This cover closes the underside of a small waterproof servo, sealed to IP67. Heights are from its outer face, y from mid-length towards the lead, in mm.

- Meets the housing at 2.5. The housing is 30.2 x 14.7 outside; its room is 27.8 x 12.3 with 3.85 corner bevels.
- Squeezes a ring seal of 0.55 x 0.95 that follows the room's edge.
- Four screws on 26.7 x 11.2: shank 1.6, head 2.8 x 0.5, nothing below the outer face.
- Motor 12 across at y -6.55: rear face at 2.7, rear boss 4.0 across down to 2.1, tags at x ±4 down to 1.4. Hold it if its bond fails.
- Circuit board 11.7 wide, y 0 to 12.6, pressed down by foam; its underside belongs at 4.9, with parts and wires beneath.
- Lead grommet at the +y end, 6.4 wide inside the room.
- Quantity: 100,000 a year.

The cover is a shallow tray, moulded in PA6-GF30 with a 1 mm floor. The outside lies in the cavity and everything that locates lies in the core.

A lip 1.5 mm high enters the housing and centres the cover. It is cut away for 12.4 mm beside the motor and 7.4 mm at the grommet, where there is no room for it. The groove outside the lip is 0.7 mm deep, so the 0.95 mm ring is squeezed by a quarter.

A ring 6.2 mm across stands round the motor's rear boss and ends 0.2 mm short of the can. It does not load the motor, but keeps it in place if the bond lets go. Its size also clears the solder tags.

Four posts, 0.9 mm thick, carry the board at its long edges and leave the middle free for parts and wires.

The corners are relieved by 0.9 mm, so the 0.5 mm screw heads stay 0.4 mm inside the outer face.

CAD program (CadQuery, mm):

```python
"""Bottom cover."""

import math
import cadquery as cq

LENGTH, WIDTH, CORNER_R = 30, 14.5, 1
LOWER_SEAM = 2.5
DRAFT = 0.5
SEAM_BREAK = 0.1
RELIEF_DEPTH, RELIEF_R, COVER_EDGE_R = 0.9, 1.7, 0.6
BAY_W, BAY_L, BAY_CORNER, BAY_R = 12.3, 27.8, 3.85, 1.5  # eight-sided room, inboard of the screws
RIB_T = 0.9
LEAD_IN = 0.3
LEAD_IN_ANGLE = 30
LIP_T, LIP_PLAY, LIP_H = 0.85, 0.05, 1.5  # the lip pilots over 1.2, and 0.95 of that has entered when the seal first touches
SEAL_GROOVE_W = 0.7
SEAL_GROOVE_DEPTH = 0.7
FLOOR_Z = 1
SCREW_X, SCREW_Y = 11.2, 26.7
SCREW_CLEAR_D = 1.7
OUTPUT_Y = 7.5
OUTPUT_CENTRES = 7.9
MOTOR_CENTRES = 6.15
CENTRE_PIN_Y = OUTPUT_Y - OUTPUT_CENTRES
MOTOR_Y = CENTRE_PIN_Y - MOTOR_CENTRES
GEAR_CLEAR = 0.2
MOTOR_D = 12
MOTOR_NOSE_D = 4
MOTOR_SEAT_D = 6.2  # a ring in the cover, 0.2 behind the can, which keeps the motor in its place in the housing
BOARD_W = 11.7
BOARD_Z = 4.9
LEDGE_YS = (4.8, 9.2)
POST_L = 1.6
FLANGE_W = 7
SCREWS = [(i * SCREW_X / 2, j * SCREW_Y / 2) for i, j in ((-1, -1), (1, 1), (1, -1), (-1, 1))]


def level(z):
    return cq.Workplane("XY", origin=(0, 0, z))


def plan():
    """Outline of the case."""
    return cq.Sketch().rect(WIDTH, LENGTH).vertices().fillet(CORNER_R).reset()


def bay(grow=0):
    """Outline of the room in the case, which the lips and seals follow."""
    return (
        cq.Sketch()
        .rect(BAY_W + 2 * grow, BAY_L + 2 * grow)
        .vertices()
        .chamfer(BAY_CORNER + grow * (2 - math.sqrt(2)))
        .reset()
        .vertices()
        .fillet(BAY_R + grow)
        .reset()
    )


lip_top = LOWER_SEAM + LIP_H
cover = (
    level(LOWER_SEAM)
    .placeSketch(plan())
    .extrude(-LOWER_SEAM, taper=2 * DRAFT)
    .faces("<Z")
    .edges()
    .fillet(COVER_EDGE_R)
    .faces(">Z")
    .edges()
    .chamfer(SEAM_BREAK)
)

# Corner reliefs for the screw heads
side = 4 * RELIEF_R
corners = (
    cq.Sketch()
    .rarray(SCREW_X + side - 2 * RELIEF_R, SCREW_Y + side - 2 * RELIEF_R, 2, 2)
    .rect(side, side)
    .reset()
    .vertices()
    .fillet(RELIEF_R)
    .reset()
)
cover = cover.cut(level(RELIEF_DEPTH).placeSketch(corners).extrude(-RELIEF_DEPTH, taper=-4 * DRAFT))

# Seal groove, and lip for the housing, which leaves room for the motor and the grommet
groove_core = level(LOWER_SEAM).placeSketch(bay(-LIP_PLAY)).extrude(-SEAL_GROOVE_DEPTH, taper=-DRAFT)
seal_groove = (
    level(LOWER_SEAM)
    .placeSketch(bay(SEAL_GROOVE_W - LIP_PLAY))
    .extrude(-SEAL_GROOVE_DEPTH, taper=DRAFT)
    .cut(groove_core)
)
lip = (
    level(LOWER_SEAM)
    .placeSketch(bay(-LIP_PLAY))
    .extrude(LIP_H, taper=DRAFT)
    .faces(">Z")
    .edges()
    .chamfer(LEAD_IN)
    .cut(
        level(LOWER_SEAM)
        .center(0, MOTOR_Y)
        .box(WIDTH, MOTOR_D + 2 * GEAR_CLEAR, LIP_H, centered=(True, True, False))
    )
    .cut(
        level(LOWER_SEAM)
        .center(0, BAY_L / 2)
        .box(FLANGE_W + 2 * GEAR_CLEAR, 2 * BAY_CORNER, LIP_H, centered=(True, True, False))
    )
)
room = level(lip_top).placeSketch(bay(-LIP_T)).extrude(FLOOR_Z - lip_top, taper=DRAFT)
cover = cover.cut(seal_groove).union(lip).cut(room)

# Ring that backs the motor, round its rear bearing
seat_h = LOWER_SEAM - FLOOR_Z
seat_bore = level(FLOOR_Z).center(0, MOTOR_Y).circle(MOTOR_NOSE_D / 2 + GEAR_CLEAR).extrude(seat_h, taper=-DRAFT)
seat = level(FLOOR_Z).center(0, MOTOR_Y).circle(MOTOR_SEAT_D / 2).extrude(seat_h, taper=DRAFT).cut(seat_bore)
cover = cover.union(seat)

# Posts on which the foam pad presses the board
post_h = BOARD_Z - FLOOR_Z
spread = 2 * post_h * math.tan(math.radians(DRAFT))  # what the draft adds to a post at the floor
posts = (
    level(FLOOR_Z)
    .pushPoints([(i * (BOARD_W - RIB_T) / 2, y) for i in (-1, 1) for y in LEDGE_YS])
    .rect(RIB_T + spread, POST_L + spread)
    .extrude(post_h, taper=DRAFT)
)
cover = cover.union(posts)

# Screw holes, each with a cone that opens its mouth
mouth = SCREW_CLEAR_D / 2 + LEAD_IN * math.tan(math.radians(LEAD_IN_ANGLE))
holes = level(LOWER_SEAM).pushPoints(SCREWS).circle(SCREW_CLEAR_D / 2).extrude(-LOWER_SEAM, taper=-DRAFT)
lead_ins = level(RELIEF_DEPTH).pushPoints(SCREWS).circle(mouth).extrude(LEAD_IN, taper=LEAD_IN_ANGLE)
cover = cover.cut(holes).cut(lead_ins)

result = cover
```
